Each leg of a microphone stand ends in a foot that must grip stage floors, keep the sawn tube off them and stay on without glue. The leg is a 19 mm steel tube, 19.1 mm over its powder coat, cut square and sloping 12 degrees below level, and the foot presses on the floor with up to 55 N. For packing, the leg folds about a pivot 28 mm from the axis of the 25 mm mast until the foot lies on the mast, and the leg should then be parallel to it; the yearly need is 150,000.

With a slope of only 12 degrees the foot stands on its lower edge, not on its end face. I round that edge to R4, and about 6 mm of rubber remains between the tube's corner and the floor.

EPDM rubber grips and takes knocks, and it is moulded in one piece. The bore is 18.4 mm, so it stretches about 4% over the coated tube and holds by its own tension along 32 mm of sleeve. The floor inside is 7 mm thick, less a shallow recess in the end face.

The folded leg sets the diameter. Between the pivot line and the mast's surface there are 28 − 12.5 = 15.5 mm, so a 30 mm foot lets the leg lie almost exactly parallel. Behind the first 14 mm the outside narrows in a smooth curve to 25 mm at the mouth, which leaves 3.3 mm of wall to stretch over the tube.

CAD program (CadQuery, mm):

```python
"""Foot."""

import cadquery as cq

LEG_D = 19
FOOT_D, FOOT_MOUTH_D, FOOT_L, FOOT_FLOOR, FOOT_EDGE = 30, 25, 39, 7, 4

r, mouth, bore = FOOT_D / 2, FOOT_MOUTH_D / 2, LEG_D / 2 - 0.3
foot = (
    cq.Workplane("XZ")
    .moveTo(0, -FOOT_FLOOR)
    .lineTo(0, -0.8)
    .lineTo(8.5, -0.8)
    .lineTo(9, 0)
    .lineTo(r, 0)
    .lineTo(r, -14)
    .tangentArcPoint((mouth + 0.3, 5 - FOOT_L), relative=False)
    .lineTo(mouth, -FOOT_L)
    .lineTo(bore, -FOOT_L)
    .lineTo(bore, -FOOT_FLOOR)
    .close()
    .revolve(360, (0, 0, 0), (0, 1, 0))
)
foot = foot.faces(">Z").edges(cq.selectors.RadiusNthSelector(-1)).fillet(FOOT_EDGE)
foot = foot.faces("<Z").edges(cq.selectors.RadiusNthSelector(-1)).fillet(1)

result = foot
```
